- Lower half of a hand-carried battery case; it carries a 5 kg cell block. 30,000 a year.
- Rain, spray, 1 m drops; UL 94 V-0. Gas leaves through a 19 mm membrane.
- Datum: origin in the split plane, z up, mm.
- Cover: rim x −159.5 to 150, y ±100.5; tongue 1.2×1.2; oval seal 1.2×3.4. Saddles 7.6 wide reach into the handle's slots to z −5.5 and shut its pins in. M3×10 screws at (145.5,0), (0,±96), (143,±93.5), (−153.5,±85.5).
- Block: 236×178 about (16.5,5.5), underside z −33.8. Feet 3 thick, holes 3.4 for tapping screws 2.9×9.5, at x −106 and 139, y −39 and 65. Locating bores 6.3 at (−36.9,88.5), (69.9,88.5), (−62,−78.5), (95,−78.5). Foam below it reaches z −38.3 when free. On its −y face stands a board, y −84.5 to −86.1, x −100 to 133, down to z −27; its tail, x −114 to −94.5, goes down to z −35. Seven tabs, every 35.6 from x −90.3, reach y −90.5 at z −32.5.
- Handle pins: 7.6, axis x −148.5, z −8, bearing at y ±61, 125 N each toward −x. Its heels stop on the wall at x −141, y ±72.
- Socket: faces down at (−141,22), flange 26×52, 3.5 thick, at z −8, keyed body 19.2×31.2 above it, tapping screws 2.9×9.5, 42 apart along y.
- Output leads: AWG10 silicone, 5.5 across, along y at x −112, z −15.5 and −21.

The shell must insulate, seal and survive drops at 30,000 a year, so it is injection moulded in ABS V0 with walls of about 3 mm. Everything draws straight out, the handle's bearings too. These are slots open at the rim, and need no slide: their sides open from 8 mm at the pivot to 8.3 mm at the rim. With the same draft but only 8 mm at the rim, they would neck to 7.75 mm about 1 mm above the pivot, an undercut of 0.12 mm a side.

The rim thickens to 3.6 mm. Its groove, 1.6 mm wide and 3.6 mm deep, leaves 1 mm on each side and runs inside all seven screw ears.

Rails and four bosses meet the block at z −33.8, and pegs enter its bores to find the place. Ribs stand about 0.2 mm from its ends and sides for drops. The lower floor grid, 1.6 mm thick at its foot, squeezes the foam by 1.5 mm.

At the handle end the floor steps up 19 mm, and a recess gives the plug room below the socket. The socket's screw holes are blind, so water can't follow them. Four holes under the membrane let gas out, and two forks grip the leads.

The part in FreeCAD (millimetres):

```python
"""Base, open side up. Here z = 0 is the underside of its floor; the split plane, the brief's z = 0, lies at RIM = 44."""

import math

import FreeCAD as App
import Part
from FreeCAD import Vector

END, SIDE, NOSE, SHOULDER, STEP = 150, 100.5, -159.5, -141, -126
RIM, LEDGE, WALL, RIM_W, BEVEL = 44, 19, 3, 3.6, 6.5
DRAFT, OUTER_DRAFT, RIB_DRAFT = 1, 1.5, 0.5
NOTCH_IN, NOTCH_OUT, BAY, CORNER_CUT = 62.5, 79.5, 54.5, 18
PLAN = [(END, SIDE, 9), (STEP, SIDE, 20), (NOSE, 90, 7), (NOSE, NOTCH_OUT, 5), (SHOULDER, NOTCH_OUT, 0),
        (SHOULDER, BAY, 0), (NOSE, BAY, 0)]
BEARING = [(SHOULDER + 2, BAY - 2, 0), (SHOULDER + 2, NOTCH_IN, 0), (NOSE, NOTCH_IN, 3), (NOSE, BAY - 2, 0)]
EAR_REACH, EAR_TIP, EAR_T, SCREW_SEAT = 8.4, 3, 12, 4
EAR_FOOT, SEAL_X, SEAL_Y = EAR_TIP + EAR_REACH, END - RIM_W / 2, SIDE - RIM_W / 2
CORNER_X, CORNER_Y, CORNER_R, SEAL_R = 143, 93.5, 5.5, 3.2
SEAL_LINE = [(SEAL_X - EAR_REACH, EAR_TIP, SEAL_R), (SEAL_X, EAR_FOOT, SEAL_R), (SEAL_X, CORNER_Y - CORNER_R, SEAL_R),
             (CORNER_X - CORNER_R, CORNER_Y - CORNER_R, CORNER_R), (CORNER_X - CORNER_R, SEAL_Y, SEAL_R),
             (EAR_FOOT, SEAL_Y, SEAL_R), (EAR_TIP, SEAL_Y - EAR_REACH, SEAL_R), (-EAR_TIP, SEAL_Y - EAR_REACH, SEAL_R),
             (-EAR_FOOT, SEAL_Y, SEAL_R), (STEP + 0.3, SEAL_Y, 18), (SHOULDER + RIM_W / 2, 94.5, SEAL_R),
             (SHOULDER + RIM_W / 2, BAY - RIM_W / 2, SEAL_R), (NOSE + RIM_W / 2, BAY - RIM_W / 2, SEAL_R)]
MID_SCREWS = {(END - 4.5, 0): 90, (0, SIDE - 4.5): 180, (0, 4.5 - SIDE): 0}  # place: turn of its recess
CORNER_SCREWS = [(x, s * y) for x, y in ((CORNER_X, CORNER_Y), (-153.5, 85.5)) for s in (1, -1)]
CASE_SCREWS = [*MID_SCREWS, *CORNER_SCREWS]
EAR_POCKET = [(SHOULDER - 0.5, 82, 0.8), (SHOULDER - 0.5, 93, 0.8), (-148.5, 91, 0.8), (-148.5, 82, 0.8)]
BEARING_POCKET = [(SHOULDER - 0.5, BAY, 0.8), (SHOULDER - 0.5, 59.7, 0.8), (NOSE + 3.5, 59.7, 0.8), (NOSE + 3.5, BAY, 0.8)]
HEAD_ROOM, CLEAR_D, PILOT_D, CORING_PITCH = 6.2, 3.4, 2.3, 11.2
GROOVE_W = 1.6
GROOVE_H = 3.6
GROOVE_FLOOR = 2  # between the seal's groove and the coring under it
RIB, GRID_TOP, GUSSET_TOP, PEG_D, PEG_H = 1.6, 7.2, 17, 5.6, 3
RAIL_PLAY = 0.3  # under the cover's rails, so that the rims always meet
GRID_X = (-72, 0, 72, 114)
GRID_Y = 52
GUSSET_L = 9
STOP_RIB_Y = 69
EJECTOR_D, EJECTORS = 3.6, [(131, GRID_Y), (131, -GRID_Y), (91, -GRID_Y), (GRID_X[0], 81), (GRID_X[2], 81)]
STOP_T, STOP_PLAY, STOPS_Y = 2.2, 0.1, [k * GRID_Y / 2 for k in range(-3, 4)]  # ribs that box the cell block in
STOPS_X = (*GRID_X, GRID_X[0] / 2, GRID_X[2] / 2)
EAR_RECESS = [(-13, -6, 0), (13, -6, 0), (2.7, 4.3, 6), (-2.7, 4.3, 6)]
SEAT = [(13, -16, 3), (13, 16, 3), (0, 30, 6), (-13, 16, 3), (-13, -16, 3), (0, -30, 6)]
OPENING = [(10, 14, 1.5), (-4, 14, 1), (-6, 16, 1), (-10, 16, 1.5)]  # keyed by two notches
SEAT_X, SEAT_Y, SEAT_H, SEAT_PITCH, RECESS_Y, DECK = -141, 22, 4, 42, -5, RIM - 5
VENT = Vector(-137, -30, LEDGE)
OUTLET = Vector(SEAT_X, SEAT_Y, DECK - WALL)
LEAD_X = -112
FORKS_Y = (-GRID_Y, GRID_Y / 2)
FORK_SLOT = 5
FORK_TOP = 34
PIVOT_X = -148.5
PIVOT_DROP = 8
SLOT_W = 8
BEARING_H = 17
ROWS = 13
ROW_PITCH = 17.8
BLOCK_X = 16.5
POCKET_L = 65.2
LIP = 1.2
HOLDER_H = 10
HOLDER_L, HOLDER_FRONT, HOLDER_BACK = 236, -83.5, 94.5
HOLDER_LEFT, HOLDER_RIGHT = BLOCK_X - HOLDER_L / 2, BLOCK_X + HOLDER_L / 2
FEET = [(x, y) for x in (HOLDER_LEFT - 4.5, HOLDER_RIGHT + 4.5) for y in (-39, 65)]  # screwed to the base
HALF_BLOCK = POCKET_L / 2 + LIP
RAIL_TOP = RIM - HALF_BLOCK
ROW_X = [BLOCK_X + (row - ROWS // 2) * ROW_PITCH for row in range(ROWS)]
POST_BACK = 88.5
POST_FRONT = -78.5
POST_SPAN = 157
POSTS = [(ROW_X[3], POST_BACK), (ROW_X[9], POST_BACK), *[(BLOCK_X + s * POST_SPAN / 2, POST_FRONT) for s in (-1, 1)]]
BOARD_H = 54


def at(place, turn=0):
    """The matrix that turns a shape about z and moves it to place."""
    return App.Placement(Vector(*place), App.Rotation(Vector(0, 0, 1), turn)).toMatrix()


def both_sides(shape):
    return [shape, shape.mirror(Vector(0, 0, 0), Vector(0, 1, 0))]


def bends(corners, z=0):
    """Each corner's point and radius, with the directions into it and out of it."""
    points = [Vector(x, y, z) for x, y, _ in corners]
    ways = [(b - a).normalize() for a, b in zip(points, points[1:] + points[:1])]
    return list(zip(points, [corner[2] for corner in corners], ways[-1:] + ways[:-1], ways))


def offset(corners, inset):
    """Counterclockwise corners with all sides moved inwards; the roundings keep their centres."""
    moved = []
    for point, radius, before, after in bends(corners):
        sine = before.cross(after).z
        corner = point + (after - before) * (inset / sine)
        moved.append((corner.x, corner.y, radius and radius - math.copysign(1, sine) * inset))
    return moved


def outline(corners, z=0):
    arcs = []
    for point, radius, before, after in bends(corners, z):
        half_turn = before.getAngle(after) / 2
        reach = radius * math.tan(half_turn)
        middle = point + (after - before).normalize() * (radius / math.cos(half_turn) - radius)
        arcs.append((point - before * reach, middle, point + after * reach, radius))
    edges = []
    for (start, middle, end, radius), following in zip(arcs, arcs[1:] + arcs[:1]):
        if radius:
            edges.append(Part.Arc(start, middle, end).toShape())
        edges.append(Part.LineSegment(end, following[0]).toShape())
    return Part.Wire(edges)


def symmetric(half):
    return half + [(x, -y, radius) for x, y, radius in reversed(half)]


def rectangle(x, y, length, width):
    dx, dy = length / 2, width / 2
    return [(x + dx, y - dy, 0), (x + dx, y + dy, 0), (x - dx, y + dy, 0), (x - dx, y - dy, 0)]


def drafted(plan, start, end, angle):
    """A plan extruded from height start to end, narrowing by angle as it goes."""
    inset = abs(end - start) * math.tan(math.radians(angle))
    return Part.makeLoft([outline(plan, start), outline(offset(plan, inset), end)], True, True)


def pin(radius, place, start, end, angle):
    """A round pin from height start to end, narrowing by angle as it goes."""
    height = abs(end - start)
    tip = radius - height * math.tan(math.radians(angle))
    return Part.makeCone(radius, tip, height, Vector(place[0], place[1], start), Vector(0, 0, 1 if end > start else -1))


def slot(length, width, z):
    r = width / 2
    x = length / 2 - r
    return Part.Wire([
        Part.Arc(Vector(x, -r, z), Vector(x + r, 0, z), Vector(x, r, z)).toShape(),
        Part.LineSegment(Vector(x, r, z), Vector(-x, r, z)).toShape(),
        Part.Arc(Vector(-x, r, z), Vector(-x - r, 0, z), Vector(-x, -r, z)).toShape(),
        Part.LineSegment(Vector(-x, -r, z), Vector(x, -r, z)).toShape(),
    ])


def seal_band(width):
    line = symmetric(SEAL_LINE)
    outer, inner = [Part.Face(outline(offset(line, inset), RIM)) for inset in (-width / 2, width / 2)]
    return outer.cut(inner)


def tub(plan, inset, draft_angle):
    """A shell's outside (inset 0) or its room: bevelled at the floor and stepped at the handle end."""
    step, end, side = STEP + inset, END - inset, SIDE - inset
    bevel, cut = BEVEL - inset / 2, CORNER_CUT - inset / 2
    middle, half_length = (step + end) / 2, (end - step - 2 * bevel - 1) / 2
    left, right, y = middle - half_length, middle + half_length, side - bevel - 1
    c = cut - bevel / 2
    floor = symmetric([(right, y - c, 0), (right - c, y, 0), (left + c, y, 0), (left, y - c, 0)])
    body = drafted(floor, inset, inset + LEDGE, -45)
    corners = [(END, side + cut, 0), (step + 2 * cut, side + cut, 0), (step, side - cut, 0)]
    body = body.common(drafted(symmetric(corners), LEDGE + inset, 0, draft_angle))
    body = body.fuse(Part.makeBox(3 * END, 3 * SIDE, RIM, Vector(-1.5 * END, -1.5 * SIDE, LEDGE + inset)))
    body = body.removeSplitter().common(drafted(plan, RIM, 0, draft_angle))
    for s in (1, -1):  # facets under the far corners
        body = body.cut(Part.makeCylinder(100, 100, Vector(end - cut - 1, s * side, inset + bevel), Vector(1, s, -0.6)))
    return body.removeSplitter()


def stop_rib(top):
    """Its nose, at the origin, has a lead-in for the holder; it runs along +x into the wall."""
    length = HOLDER_LEFT - STEP
    rib = drafted(rectangle(STOP_PLAY + length / 2, 0, length, STOP_T), 0, top, RIB_DRAFT)
    top_edges = [e for e in rib.Edges if e.BoundBox.ZMin > top - 0.01]
    return rib.makeChamfer(0.8, [min(top_edges, key=lambda e: e.CenterOfMass.x)])


def ribs(side):
    """Floor grid, rails that bear on the holder, pegs that enter its posts and are braced to the wall, gussets and stops."""
    posts = [(x, side * y) for x, y in POSTS]
    first, last, wall = GRID_X[0], GRID_X[-1], -side * SIDE
    rail = RAIL_TOP if side == 1 else RAIL_TOP - RAIL_PLAY
    runs = [((x, -SIDE), (x, SIDE), GRID_TOP) for x in GRID_X]
    runs += [((STEP, y), (END, y), GRID_TOP) for y in (-GRID_Y, 0, GRID_Y)]
    runs += [((first, y), (last, y), rail) for _, y in posts[::2]]
    runs += [((x, y), (x, SIDE * y / abs(y)), rail) for x, y in posts]
    runs += [((x, GRID_Y * y / abs(y)), (x, SIDE * y / abs(y)), GRID_TOP) for x, y in (posts[0], *posts[2:])]
    runs += [((x, wall + side * GUSSET_L), (x, wall), GUSSET_TOP) for x in (first, *GRID_X[2:], posts[2][0], posts[3][0])]
    stops = [((x, side * HOLDER_BACK), side * 90, GUSSET_TOP) for x in ROW_X[::2]]
    if side == 1:
        stops += [((x, HOLDER_FRONT), -90, RIM - BOARD_H / 2 - 1) for x in STOPS_X]
        stops += [((HOLDER_LEFT, y), 180, RAIL_TOP + HOLDER_H) for y in STOPS_Y[1:]]
        stops += [((HOLDER_RIGHT, y), 0, RAIL_TOP + HOLDER_H) for y in STOPS_Y]
    else:
        stops += [((HOLDER_RIGHT, y), 0, GUSSET_TOP) for y in STOPS_Y[1::2]]
    grid = []
    for (x0, y0), (x1, y1), top in runs:
        plan = rectangle((x0 + x1) / 2, (y0 + y1) / 2, abs(x1 - x0) or RIB, abs(y1 - y0) or RIB)
        grid.append(drafted(plan, 0, top, RIB_DRAFT))
    grid += [stop_rib(top).transformed(at(place, turn)) for place, turn, top in stops]
    for x, y in EJECTORS:  # pads for ejector pins, each with its seam inside the rib
        pad = pin(EJECTOR_D / 2, (0, 0), 0, GRID_TOP, RIB_DRAFT)
        grid.append(pad.transformed(at((x, side * y), 0 if abs(y) == GRID_Y else 90)))
    grid += [pin(PEG_D / 2 + 0.1, post, 0, RAIL_TOP + PEG_H, RIB_DRAFT) for post in posts]
    grid.append(Part.makeCone(10.5, 9.5, 1, Vector(0, 0, WALL - 0.5)))  # pad behind the gate
    if side == 1:  # bosses under the holder's feet, and forks that pinch the output leads
        grid += [pin(3.5, foot, 0, RAIL_TOP, RIB_DRAFT) for foot in FEET]
        for y in FORKS_Y:
            for s in (1, -1):
                prong = rectangle(LEAD_X + s * (FORK_SLOT + 4) / 2, y, 4, RIB)
                grid.append(drafted(prong, RAIL_TOP + HOLDER_H, FORK_TOP, RIB_DRAFT))
    holes = [pin(1.3, post, RAIL_TOP + PEG_H, RAIL_TOP + PEG_H - 8, RIB_DRAFT) for post in posts]
    return grid[0].multiFuse(grid[1:]).removeSplitter().cut(holes)


def shell(side, ear):
    """What base (side 1) and cover (side -1) share, open side up; ear is the plastic left over each screw well."""
    ears = [at(place, turn) for place, turn in MID_SCREWS.items()]
    corners = [at(place, turn) * at((0, 0.8)) for place, turn in zip(CORNER_SCREWS, (135, 45))]
    room = tub(offset(symmetric(SEAL_LINE), RIM_W / 2), WALL, DRAFT).cut(ribs(side))
    bearing = drafted(BEARING, RIM, RIM - BEARING_H, OUTER_DRAFT)
    body = tub(symmetric(PLAN), 0, OUTER_DRAFT).multiFuse(both_sides(bearing)).removeSplitter()
    body = body.cut(room)

    # recesses under the side ears
    recess = drafted(EAR_RECESS, RIM - EAR_T, -EAR_T, -DRAFT)
    cuts = [recess.transformed(place) for place in ears]
    # wells
    cuts += [pin(HEAD_ROOM / 2, screw, RIM - ear, -ear, -RIB_DRAFT) for screw in CASE_SCREWS]
    # wings at the far corners
    top = RIM - max(ear, GROOVE_H + GROOVE_FLOOR)
    growth = 2 * RIM * math.tan(math.radians(RIB_DRAFT))
    wings = Part.makeLoft([slot(CORING_PITCH + 2.6, 2.6, top),
                           slot(CORING_PITCH + 2.6 + growth, 2.6 + growth, top - RIM)], True, True)
    cuts += [wings.transformed(place) for place in corners]
    # coring beside the wells
    top = RIM - SCREW_SEAT
    for x in (-CORING_PITCH / 2, CORING_PITCH / 2):
        cuts += [pin(1.5, (x, -1.2), top, top - EAR_T, -DRAFT).transformed(place) for place in ears]
        if side == -1:
            cuts += [pin(1.1, (x, 0), top, top - EAR_T, -DRAFT).transformed(place) for place in corners]
    for plan, floor in ((EAR_POCKET, LEDGE), (BEARING_POCKET, RIM - BEARING_H)):
        cuts += both_sides(drafted(plan, RIM, floor + WALL, DRAFT))
    return body.cut(cuts).removeSplitter()


def padded_rib_plan(inset, z):
    """A rib across an ejector pad, moved inwards by inset and rounded by it where the two meet."""
    radius, half = EJECTOR_D / 2, RIB / 2
    turn = math.asin(half / radius)
    x = radius * math.cos(turn)
    rib_end = (11 / 2 - inset, half - inset)
    on_rib = (x, half - inset)
    on_pad = ((radius - inset) * math.cos(turn), (radius - inset) * math.sin(turn))
    way = turn / 2 - math.radians(135)
    between = (x + inset * math.cos(way), half + inset * math.sin(way))
    edges = []
    for s in (1, -1):
        a, b, c, d = [Vector(s * px, s * py, z) for px, py in (rib_end, on_rib, between, on_pad)]
        e, f, g, h = [Vector(-s * px, s * py, z) for px, py in (on_pad, between, on_rib, rib_end)]
        edges += [
            Part.LineSegment(Vector(a.x, -a.y, z), a).toShape(),
            Part.LineSegment(a, b).toShape(),
            Part.Arc(b, c, d).toShape(),
            Part.Arc(d, Vector(0, s * (radius - inset), z), e).toShape(),
            Part.Arc(e, f, g).toShape(),
            Part.LineSegment(g, h).toShape(),
        ]
    return Part.Wire(edges)


def pin_slots():
    """Round below the pivot, with drafted sides that open from the slot's full width there towards the rim."""
    r, y, z = SLOT_W / 2, NOTCH_IN - 1.5 - 2, RIM - PIVOT_DROP
    mouth = r + PIVOT_DROP * math.tan(math.radians(DRAFT))  # half the width at the rim
    left, right = Vector(PIVOT_X - r, y, z), Vector(PIVOT_X + r, y, z)
    arc = Part.Arc(left, Vector(PIVOT_X, y, z - r), right).toShape()
    sides = Part.makePolygon([right, Vector(PIVOT_X + mouth, y, RIM), Vector(PIVOT_X - mouth, y, RIM), left])
    return both_sides(Part.Face(Part.Wire([arc, *sides.Edges])).extrude(Vector(0, 4, 0)))


back = STEP + WALL - 0.3
deck = [(NOSE + 2, RECESS_Y - WALL, 0), (back, RECESS_Y - WALL, 3), (back, BAY - 1, 3), (NOSE + 2, BAY - 1, 0)]
adds = [drafted(deck, DECK, LEDGE + WALL, -DRAFT / 2)]
# seat for the socket
adds.append(drafted(SEAT, DECK, DECK + SEAT_H, 5).translated(Vector(SEAT_X, SEAT_Y, 0)))
recess = [(NOSE - 5, RECESS_Y, 0), (STEP - 0.4, RECESS_Y, 1), (STEP - 0.4, BAY - 4, 1), (NOSE - 5, BAY - 4, 0)]
cuts = [drafted(recess, DECK - WALL, 0, -DRAFT / 2)]  # room for the plug
cuts.append(drafted(symmetric(OPENING), DECK + SEAT_H, OUTLET.z, DRAFT).translated(Vector(SEAT_X, SEAT_Y, 0)))
for s in (1, -1):  # screw bosses
    foot = OUTLET + Vector(0, s * SEAT_PITCH / 2, 0)
    boss_top = WALL + SEAT_H + 2.5
    adds.append(Part.makeCylinder(4.5, 2.5, foot + Vector(0, 0, boss_top - 2.5)))
    cuts.append(Part.makeCylinder(3.2, 1.5, foot + Vector(0, 0, boss_top - 1.5)))
    cuts.append(Part.makeCylinder(PILOT_D / 2, 6.7, foot))  # blind, so that it needs no seal
    cuts += [Part.makeCone(1.3, 1.2, SEAT_H, foot + Vector(x, 0, 0)) for x in (-5, 5)]  # coring
for x, y in ((3.8, 0), (0, 3.8), (-3.8, 0), (0, -3.8)):
    cuts.append(Part.makeCone(1.7, 1.8, WALL, VENT + Vector(x, y, 0)))
cuts += [Part.makeCylinder(PILOT_D / 2, RAIL_TOP - WALL, Vector(x, y, WALL)) for x, y in FEET]
# ribs behind the handle's stops
narrowing = (DECK - LEDGE - WALL) * math.tan(math.radians(RIB_DRAFT))
padded_rib = Part.makeLoft([padded_rib_plan(0.005, LEDGE + WALL), padded_rib_plan(narrowing, DECK)], True, True)
adds += [padded_rib.translated(Vector(SHOULDER + 7.5, s * STOP_RIB_Y, 0)) for s in (1, -1)]
cuts.append(seal_band(GROOVE_W).extrude(Vector(0, 0, -GROOVE_H)))
cuts += [Part.makeCylinder(CLEAR_D / 2, SCREW_SEAT, Vector(x, y, RIM - SCREW_SEAT)) for x, y in CASE_SCREWS]
cuts += pin_slots()

base = shell(1, SCREW_SEAT).multiFuse(adds).removeSplitter()
result = base.cut(cuts).removeSplitter()
Part.show(result)
```
